When a drone's battery is latched home, something must press it back against its latches so that it can't rattle. There is room for it at the closed front end of each of the two guide grooves, 8 mm high and 7 mm deep. The gap between groove end and battery runner is 8.7 mm, but comes out anywhere from 7.95 to 9.45 mm, and a finger-operated latch has to close it. 120 are needed a year, for use outdoors.

The spread of the gap, 1.5 mm, sets the length. At 10 mm the block is always squeezed, by 0.55 mm at the least and 2.05 mm at the most. A 9 mm block would hang loose in the widest gap.

Rubber of 50 Shore A, with a modulus of roughly 2 MPa, pushes back with about 36 mm² x 2 MPa x 0.13 = 9 N at the usual 1.3 mm, which a finger on a latch easily overcomes. The section is 6 x 6 mm because rubber keeps its volume: squeezed by a fifth it swells to about 6.7 mm, and the groove still has room. EPDM stands weather and ozone. A plain block needs no mould, so it is laser-cut from 6 mm sheet and bonded into the groove.

The model, in CadQuery:

```python
"""Battery buffer."""

import cadquery as cq

BUFFER_SIZE = (6, 10, 6)

result = cq.Workplane("XY").box(*BUFFER_SIZE, centered=(True, False, False))
```
